The user tightens a drill chuck by turning this sleeve with up to 8 N m, often with dusty hands; 200,000 are made a year and the diameter may reach 48 mm. Measured forward from the chuck's rear seat, it drives a nut with twelve slots, 2.2 mm wide, cut outward from 14 mm radius, with floors at 32 mm and open ends at 36 mm, and it must clear a bearing race and a nut band, up to 34.2 mm across, from 23.5 to 32 mm. It is held between a shoulder at 48 mm and the rear rim of a 22 mm cap at 50.5 mm, turns on a 20 mm nose, and meets a fixed ring whose front rim is at 21.3 mm with a 40 mm bore for keeping dust out; nut and sleeve may each shift 0.2 mm endwise.

Only the user's hand loads the sleeve, so PP-GF30 is enough, injection moulded with 0.6 degree draft.

- Twelve ribs, 2 mm wide, enter the slots. Their last millimetre is pointed to find the slots in assembly, and the tips stop at 32.5 mm, clear of the floors even when both pieces shift.
- A ledge from 48.2 to 50.3 mm runs between shoulder and cap with 0.4 mm of play. Its bore is 20.4 mm.
- The main bore is 34.6 mm at the rear and narrows with the draft, just clear of the race and band.
- Thirty-six grooves give grip and leave about 1.9 mm of wall. They run out forward, so the mould can open straight.
- The rear rim flares to 42.5 mm and stops the hand from sliding back.
- A 39.4 mm lip reaches back to 20.3 mm, 1 mm inside the fixed ring, to turn dust away.
- Two raised arrows on the cone show the two ways to turn. They differ only in length and direction, which doesn't tell the user which one grips, so the raised word GRIP stands outside the short arrow and RELEASE outside the long one. The letters are 2 mm high seen from the front and, like the arrows, 0.3 mm proud along the axis.

The part in build123d (millimetres):

```python
"""Front sleeve."""

from math import radians, tan
from build123d import *

CHUCK_D, LENGTH = 42.5, 57.3
DRAFT = 0.6
END_PLAY = 0.2  # of the nut, endwise
MOULDED_PLAY, INSIDE_BLEND = 0.3, 0.8
SLOTS, SLOT_W, SLOT_Z, SLOT_R = 12, 2.2, 32, 14
SLOT_START = 180 / SLOTS  # keeps the slots off the joint between the nut's two halves, and the drive ribs off the sleeve's weld line
SHEET = 1
NOSE_D = 20
CAP_Z = 50.5
BARREL_END = 48
SLEEVE_Z, SLEEVE_END = 22.5, 54.5
RIM_W = 0.7  # a land for the gate
WAIST, SHOULDER, TIP_R = (20.2, 28.5), (19.7, 44), 12  # radius, z
SHOULDER_BLEND, RIM_BLEND = 4, 0.4
GROOVES, GROOVE_W, GROOVE_R, GROOVE_Z = 36, 1.7, 19.1, 25.5
ARROWS = ((102, 71), (-58, -1))  # grip and release: degrees at tail and point
ARROW_R, ARROW_W, ARROW_HEAD, ARROW_H = 14.5, 0.4, (9, 1.4), 0.3  # head: degrees long, wide
WORDS, WORD_R, FONT_SIZE, LETTER_STEP = ("GRIP", "RELEASE"), 17, 2.8, 8  # capitals 2 mm high; step in degrees
LIP_R, LIP_Z = 19.7, 20.3
SLEEVE_BORE_R, SLEEVE_BORE_END = 17.3, 43
SLEEVE_PLAY = 0.2
LEDGE_Z, LEDGE_END, LEDGE_R = BARREL_END + SLEEVE_PLAY, CAP_Z - SLEEVE_PLAY, 13.4
JOURNAL_R = NOSE_D / 2 + SLEEVE_PLAY
RIB_W, RIB_R, RIB_POINT = SLOT_W - SLEEVE_PLAY, SLOT_R + SLEEVE_PLAY, (1, 35)  # point: long, degrees a side


def drafted(length):
    return length * tan(radians(DRAFT))


def section(*corners):
    """A half section from its corners: (r, z), or (r, z, blend radius)."""
    with BuildSketch(Plane.XZ) as sketch:
        with BuildLine():
            Polyline([corner[:2] for corner in corners], close=True)
        make_face()
        for r, z, blend in (corner for corner in corners if len(corner) == 3):
            fillet(sketch.vertices().sort_by_distance((r, z, 0))[0], blend)
    return sketch.sketch


def sleeve_form():
    """The outside of the front sleeve ahead of its lip, as a solid."""
    with BuildPart() as skin:
        revolve(section((0, SLEEVE_Z), (CHUCK_D / 2, SLEEVE_Z), (CHUCK_D / 2 - drafted(RIM_W), SLEEVE_Z + RIM_W),
                        (*WAIST, SHOULDER_BLEND), (*SHOULDER, SHOULDER_BLEND), (TIP_R, SLEEVE_END, RIM_BLEND), (0, SLEEVE_END)), Axis.Z)
    with BuildPart() as marks:
        with BuildSketch(Plane.XY.offset(SHOULDER[1])):
            for (tail, point), word in zip(ARROWS, WORDS):
                neck = point + (ARROW_HEAD[0] if tail > point else -ARROW_HEAD[0])
                with BuildLine(mode=Mode.PRIVATE) as shaft:
                    CenterArc((0, 0), ARROW_R, min(tail, neck), abs(tail - neck))
                SlotArc(shaft.edge(), ARROW_W)
                head = [(ARROW_R, point), (ARROW_R + ARROW_HEAD[1] / 2, neck), (ARROW_R - ARROW_HEAD[1] / 2, neck)]
                with BuildLine():
                    Polyline([Vector(r, 0).rotate(Axis.Z, angle) for r, angle in head], close=True)
                make_face()
                # The word reads clockwise from the front, centred on its arrow
                first = (tail + point + (len(word) - 1) * LETTER_STEP) / 2
                for k, letter in enumerate(word):
                    with PolarLocations(WORD_R, 1, first - k * LETTER_STEP):
                        Text(letter, FONT_SIZE, font_style=FontStyle.BOLD, rotation=-90)
        extrude(amount=SLEEVE_END - SHOULDER[1])
        with Locations((0, 0, ARROW_H)):
            add(skin.part, rotation=(0, 0, 180), mode=Mode.INTERSECT)
    with BuildPart() as form:
        add([skin.part, marks.part])
        with BuildSketch(Plane.XY.offset(GROOVE_Z)):
            with PolarLocations(GROOVE_R, GROOVES):
                SlotOverall(3 * GROOVE_W, GROOVE_W, align=(Align.MIN, Align.CENTER))
        extrude(amount=LEDGE_Z - GROOVE_Z, taper=-DRAFT, mode=Mode.SUBTRACT)
    return form.part


recess = NOSE_D / 2 + SHEET + MOULDED_PLAY
rib_z = SLOT_Z + MOULDED_PLAY + END_PLAY + RIB_POINT[0]
with BuildPart() as room:
    revolve(section((0, LIP_Z), (SLEEVE_BORE_R, LIP_Z), (SLEEVE_BORE_R - drafted(SLEEVE_BORE_END - LIP_Z), SLEEVE_BORE_END, INSIDE_BLEND),
                    (LEDGE_R, LEDGE_Z, INSIDE_BLEND), (JOURNAL_R + drafted(LEDGE_END - LEDGE_Z), LEDGE_Z),
                    (JOURNAL_R, LEDGE_END), (0, LEDGE_END)), Axis.Z)
    # Drive ribs, pointed to find the nut's slots
    with BuildSketch(Plane.XY.offset(rib_z)) as ribs:
        with PolarLocations(RIB_R, SLOTS, SLOT_START):
            Rectangle(LIP_R - RIB_R, RIB_W, align=(Align.MIN, Align.CENTER))
    extrude(amount=LEDGE_END - rib_z, taper=-DRAFT, mode=Mode.SUBTRACT)
    extrude(ribs.sketch, -RIB_POINT[0], taper=RIB_POINT[1], mode=Mode.SUBTRACT)
with BuildPart() as sleeve:
    add(sleeve_form())
    # Dust lip
    with BuildSketch(Plane.XY.offset(SLEEVE_Z)):
        Circle(LIP_R)
    extrude(amount=LIP_Z - SLEEVE_Z, taper=DRAFT)
    add(room.part, mode=Mode.SUBTRACT)
    # Recess for the cap
    with BuildSketch(Plane.XY.offset(LEDGE_END)):
        Circle(recess)
    extrude(amount=LENGTH - LEDGE_END, taper=-DRAFT, mode=Mode.SUBTRACT)

result = sleeve.part
```
